- Soft outer layer of a standing android's leg, under a skirt. It should feel like flesh if a guest brushes against it. The leg doesn't bend.
- Datum: the platform under the shoes, on the leg's upright axis.
- It covers a foam core of oval section, depth by width: 52 x 52 mm at 78 mm up, 74 x 70 at 288 (calf), 68 x 66 at 378 (below the knee), 102 x 94 from 628 to 693 (thigh). The foam ends at 78 and 693 mm; only the leg's steel goes on from there.
- The shoe's top is at 66 mm and the torso's lower edge at 713 mm. Both must stay free.
- The legs' axes are 136 mm apart, and the legs must not touch.
- A post of 40 mm diameter stands midway between the legs, its axis 56 mm behind theirs. From 673 mm up it sits in a socket of 50 mm diameter. Both must stay free.
- The whole robot has to be lifted into a van, so every kilogram counts.
- 100 a year, indoors.

Silicone feels right but is heavy. At 1.1 g/cm³ a solid leg of this outline would weigh about 5 kg. An even 11 mm layer over the foam weighs about 2 kg and is still soft right through.

I mould it directly over the padded leg, in a two-part mould. The foam is the core, so nothing has to be drawn out of the narrow ankle, and the skin grips the foam as it cures. The surface is plain and smooth, since clothes cover it.

It runs from 78 to 693 mm above the platform. That leaves 12 mm above the shoe and 20 mm below the torso, where the mould's end walls seal against the end faces of the foam. The outside grows from 74 mm at the ankle to 124 x 116 mm at the thigh. With the axes 136 mm apart, 20 mm stay free between the legs. The post is closer: the thigh clears it by 8.5 mm, and its socket by 3.5 mm.

CAD program (CadQuery, mm):

```python
"""Leg skin. Heights count from the ground, 272 mm below the platform; the leg's axis is x = y = 0, and the front faces -x."""

from math import cos, hypot, radians, sin
import cadquery as cq


def sind(a):
    return sin(radians(a))


def cosd(a):
    return cos(radians(a))


def blend(rows, at):
    """The row at that place, on curves that never overshoot."""
    at = min(max(at, rows[0][0]), rows[-1][0])
    k = max(i for i in range(len(rows) - 1) if rows[i][0] <= at)
    h = rows[k + 1][0] - rows[k][0]
    t, values = (at - rows[k][0]) / h, []
    for c in range(1, len(rows[0])):
        before, here, after = ((rows[i + 1][c] - rows[i][c]) / (rows[i + 1][0] - rows[i][0]) for i in (max(k - 1, 0), k, min(k + 1, len(rows) - 2)))
        p, q = (2 * here * other / (here + other) if here * other > 0 else 0 for other in (before, after))
        values.append((1 + 2 * t) * (1 - t) ** 2 * rows[k][c] + t * (1 - t) ** 2 * h * p + t * t * (3 - 2 * t) * rows[k + 1][c] + t * t * (t - 1) * h * q)
    return values


def inset(rows, wall):
    inner = []
    for k, (z, front, back, half, full) in enumerate(rows):
        a, b = rows[max(k - 1, 0)], rows[min(k + 1, len(rows) - 1)]
        f, r, s = (wall * min(hypot(1, (b[c] - a[c]) / (b[0] - a[0])), 3) for c in (1, 2, 3))
        inner.append((z, front + f, back - r, half - s, full))
    return inner


def spot(rows, z, turn):
    """A point of the surface; turn is 0 at the back, 90 on the right and 180 in front."""
    front, back, half, full = blend(rows, z)
    c, s = cosd(turn), sind(turn)
    k = (abs(c) ** full + abs(s) ** full) ** (-1 / full)
    return cq.Vector((front + back) / 2 + (back - front) / 2 * k * c, half * k * s, z)


def steps(a, b, count):
    return [a + (b - a) * k / count for k in range(count + 1)]


def turns(count):
    return steps(0, 360, count)[:-1]


def ring(points):
    edge = cq.Edge.makeSpline(points, periodic=True, parameters=list(range(len(points) + 1)))
    return cq.Wire.assembleEdges([edge])


def levels(rows, z0, z1, count):
    """Heights at even steps along the surface."""
    fine, run = steps(z0, z1, 400), [0]
    for a, b in zip(fine, fine[1:]):
        run.append(run[-1] + hypot(b - a, max(abs(v - u) for u, v in zip(blend(rows, a)[:3], blend(rows, b)))))
    return [blend(list(zip(run, fine)), s)[0] for s in steps(0, run[-1], count)]


def rings(rows, count=24, around=32):
    return [ring([spot(rows, z, turn) for turn in turns(around)]) for z in levels(rows, rows[0][0], rows[-1][0], count)]


def cloth(outer, inner):
    """A thin wall between two lofts, open at both ends."""
    return cq.Workplane(obj=cq.Solid.makeLoft(outer)).cut(cq.Workplane(obj=cq.Solid.makeLoft(inner)))


LEG_SKIN_T = 11
TORSO_Z = 985
LEG_ENDS = (350, TORSO_Z - 20)  # room for the moulds' end walls, over the foot and under the torso
LEG = [(z, -a, a, b, 2) for z, a, b in ((LEG_ENDS[0], 37, 37), (410, 37, 36), (560, 48, 46), (650, 45, 44), (700, 47, 46), (790, 55, 53), (900, 62, 58), (LEG_ENDS[1], 62, 58))]

result = cloth(*[rings(inset(LEG, wall), count=16, around=16) for wall in (0, LEG_SKIN_T)])
```
